The customer's servo has to be held in line with a ball screw, at the end of a linear module. Datum: the module's back and centreline.

- Screw axis: 47.5 mm high.
- Servo: 50 mm pilot, four M5 on a 70 mm circle at 45°, 14 x 30 mm shaft, 3.8 N m peak.
- A 40 mm coupling on the screw stands 2.5 mm out of the body's end. The shaft must fill its 17 mm hub.
- Body's end: 85 mm wide, with M4 threads at ±38.5 mm, 6.5 and 37.5 mm high, and two 5 mm locating pins at ±24 mm, 8 mm high.
- The body rests on a base plate, which this part must not touch.
- Nothing but the servo may stand more than 15 mm beyond the body's end, where a bench screw needs access.
- Indoor use; 200 a year.

Alignment decides this part. The 50 mm pilot and the two pin holes are cut in one set-up in milled 6061-T6, so the servo is centred on the screw without adjustment. The M4 screws only clamp.

The plate is 12 mm thick. The shaft then passes right through the 17 mm hub, and the plate stays inside the 15 mm limit. Proud M4 heads would reach 16 mm, so they are counterbored. Those counterbores are 9 mm wide and open into the plate's sides, because the body's threads are only 4 mm from its edge.

The pilot is bored right through, since the 40 mm coupling reaches into it.

The upper servo threads are 72.2 mm above the back, so the plate rises to 77.5 mm to surround them. It starts 0.5 mm above the back to stay off the base plate.

The part in build123d (millimetres):

```python
"""X motor plate."""

import math
from typing import NamedTuple
from build123d import *

PZ = (0, 0, 1)
NZ = (0, 0, -1)
SIDES = (-1, 1)
ON_FLOOR = (Align.CENTER, Align.CENTER, Align.MIN)
PITCH = {2: 0.4, 3: 0.5, 4: 0.7, 5: 0.8, 6: 1.0}
CLEARANCE = {2: 2.4, 4: 4.5, 5: 5.5, 6: 6.6, 8: 9}
HEAD_BORE = {2: 4.4, 4: 8, 5: 10, 6: 11, 8: 14}
DOWEL_D = 5
DOWEL_DEPTH = 6.5
DOWEL_SLIP = DOWEL_D + 0.03
LEAD_IN = 0.5
PILOT_D = 50
SERVO_PCD = 70
PLATE_T = 12
X_W = 85
X_AXIS = 47.5
X_MOTOR_PLATE_H = 77.5
X_PLATE_DOWEL = (24, 8)
X_PORTS = ((38.5, 6.5), (38.5, 37.5))
PLATE_LIFT = 0.5


def rectangle(x0, x1, y0, y1, radius=0):
    return [(x0, y0, radius), (x1, y0, radius), (x1, y1, radius), (x0, y1, radius)]


X_MOTOR_PLATE = rectangle(-X_W / 2, X_W / 2, PLATE_LIFT, X_MOTOR_PLATE_H, 1.5)


class Holes(NamedTuple):
    """Like holes in one face: points are their mouths, out is the way that face looks."""
    kind: str  # drilled, tapped, reamed, jig reamed (to its floor), bored, milled, or chamfered: the far mouth of a reamed or bored hole
    points: list
    out: tuple
    d: float
    depth: float
    through: bool = False
    head_d: float = 0  # counterbore or, without a depth, countersink
    head_depth: float = 0

    @property
    def drill_depth(self):
        """A tap or reamer needs drilled room below it."""
        return self.depth + (0 if self.through else 2 * PITCH[self.d] if self.kind == "tapped" else 1 if self.kind == "reamed" else 0)

    @property
    def drill_d(self):
        return self.d - PITCH[self.d] if self.kind == "tapped" else round(self.d) - 0.2 if self.kind in ("reamed", "jig reamed", "chamfered") else self.d


def counterbored(points, out, size, depth, head_d=0, head_depth=0):
    """Through holes that sink a cap screw's head."""
    return Holes("drilled", points, out, CLEARANCE[size], depth, True, head_d or HEAD_BORE[size], head_depth or size + 0.5)


def slip_dowels(points, out, through=0):
    """through: the metal's thickness, where they go right through it."""
    return Holes("reamed", points, out, DOWEL_SLIP, through or DOWEL_DEPTH, bool(through))


def far_lead_ins(h):
    """For a dowel or pilot that enters from the other face."""
    mouths = [tuple(Vector(p) - Vector(h.out) * h.depth) for p in h.points]
    return Holes("chamfered", mouths, tuple(-v for v in h.out), h.d, LEAD_IN, head_d=h.head_d or h.d + 2 * LEAD_IN)


def on_circle(pcd, y, z, angles=(45, 135, 225, 315)):
    return [(pcd / 2 * math.cos(math.radians(a)), y + pcd / 2 * math.sin(math.radians(a)), z) for a in angles]


def pairs(x, y, *places):
    return [(side * x, y, z) for side in SIDES for z in places]


def port_points(ports, z):
    return [p for x, y in ports for p in pairs(x, y, z)]


def servo_face(axis, dowel):
    """The pilot is bored with the dowel holes, which centre it on the screw."""
    pilot = Holes("bored", [(0, axis, PLATE_T)], PZ, PILOT_D, PLATE_T, True)
    return {"servo pilot": pilot, "pilot's mouth": far_lead_ins(pilot), "dowel holes": slip_dowels(pairs(*dowel, PLATE_T), PZ),
            "servo threads": Holes("tapped", on_circle(SERVO_PCD, axis, 0), NZ, 5, PLATE_T, True)}


X_MOTOR_PLATE_HOLES = {**servo_face(X_AXIS, X_PLATE_DOWEL), "bolt holes": counterbored(port_points(X_PORTS, 0), NZ, 4, PLATE_T, 9)}  # they open into its sides


def facing(out, point):
    """A place whose Z axis looks out of the face."""
    return Plane(origin=point, z_dir=out).location


def cut_holes(*groups):
    """Cuts the holes into the part that is being built."""
    for h in groups:
        with Locations(*[facing(h.out, p) * Pos(0, 0, -h.drill_depth) for p in h.points]):
            Cylinder(h.drill_d / 2, h.drill_depth, align=ON_FLOOR, mode=Mode.SUBTRACT)
        if h.drill_d < h.d or h.head_depth:
            d, depth = (h.head_d, h.head_depth) if h.head_depth else (h.d, h.depth)
            with Locations(*[facing(h.out, p) * Pos(0, 0, -depth) for p in h.points]):
                Cylinder(d / 2, depth, align=ON_FLOOR, mode=Mode.SUBTRACT)
        sink = LEAD_IN if h.kind in ("reamed", "jig reamed", "bored") else (h.head_d - h.d) / 2 if h.head_d and not h.head_depth else 0
        if sink:
            with Locations(*[facing(h.out, p) * Pos(0, 0, -sink) for p in h.points]):
                Cone(h.d / 2, h.d / 2 + sink, sink, align=ON_FLOOR, mode=Mode.SUBTRACT)


def section(outline, voids=(), z=0):
    """The sketch of an outline, with its corners rounded and its voids taken out."""
    with BuildSketch(Plane.XY.offset(z)) as sketch:
        Polygon(*[p[:2] for p in outline], align=None)
        for x, y, *radius in outline:
            if any(radius):
                fillet(sketch.vertices().sort_by_distance((x, y, 0))[0], *radius)
        for void in voids:
            Polygon(*void, align=None, mode=Mode.SUBTRACT)
    return sketch.sketch


outline = X_MOTOR_PLATE
thickness = PLATE_T
holes = X_MOTOR_PLATE_HOLES.values()

with BuildPart() as part:
    extrude(section(outline), thickness)
    cut_holes(*holes)

result = part.part
```
